A double-inlet fan wheel needs a back wall between its two blade rows, which also carries the wheel on its shaft. It turns at 1,480 rpm in dusty air up to 80 °C, and 40 are needed a year.

On each face 18 steel blades are welded, 16 mm thick and 7 kg each. They run from about 400 mm radius out to 600 mm. Each pulls outward with about 87 kN, half of it taken here.

On one side the disc seats on a shaft flange 550 mm across. The flange has a spigot, 399.92 mm in diameter and 10 mm high, with a 2 mm radius at its root. Eighteen fitted bolts with 21 mm shanks join the two on a 480 mm circle. The wheel must run true after all its welding, and must come off for replacement.

The blades are welded on, so the disc is weldable S355 plate, laser cut to 1,200 mm to reach the blade tips. At 20 mm thick, its own spin gives 57 MPa at the bore. Half the pull of 36 blades adds 36 × 43.5 kN / (2π × 8,000 mm²) = 31 MPa on average. That leaves margin below the 345 MPa yield of 20 mm plate for the rise in stress round the bolt holes.

Welding 36 blades will distort the plate, and a laser-cut edge is no fit. So the bore is cut small, and bore and seat are trued in the finished wheel. The seat is ground 0.5 mm deep over 556 mm, 3 mm beyond the flange all round.

The bore finishes at 400.00 mm, which leaves 0.08 mm of play on the spigot. Its 2.5 mm chamfer clears the spigot's root radius. The eighteen 21 mm holes are reamed to fit the bolts.

CAD program (CadQuery, mm):

```python
"""Centre disc."""

import cadquery as cq

WHEEL_R = 600
DISC_T = 20
TRUING = 0.5  # ground off each fitting face of wheel and shaft after welding
MOUTH = 2.5
HUB_D = 550
SPIGOT_D = 400
HUB_BOLTS, HUB_PCD, HUB_HOLE = 18, 480, 21
SKIM_D = HUB_D + 6  # the disc's seat, trued once the wheel is welded


disc = (
    cq.Workplane("XY")
    .circle(WHEEL_R)
    .circle(SPIGOT_D / 2)
    .extrude(DISC_T)
    .faces(">Z")
    .workplane()
    .circle(SKIM_D / 2)
    .cutBlind(-TRUING)
)
disc = (
    disc.faces(cq.selectors.NearestToPointSelector((0, 0, DISC_T - TRUING)))
    .edges(cq.selectors.RadiusNthSelector(0))
    .chamfer(MOUTH)
)
disc = (
    disc.faces("<Z")
    .workplane()
    .polarArray(HUB_PCD / 2, 0, 360, HUB_BOLTS)
    .hole(HUB_HOLE)
)

result = disc
```
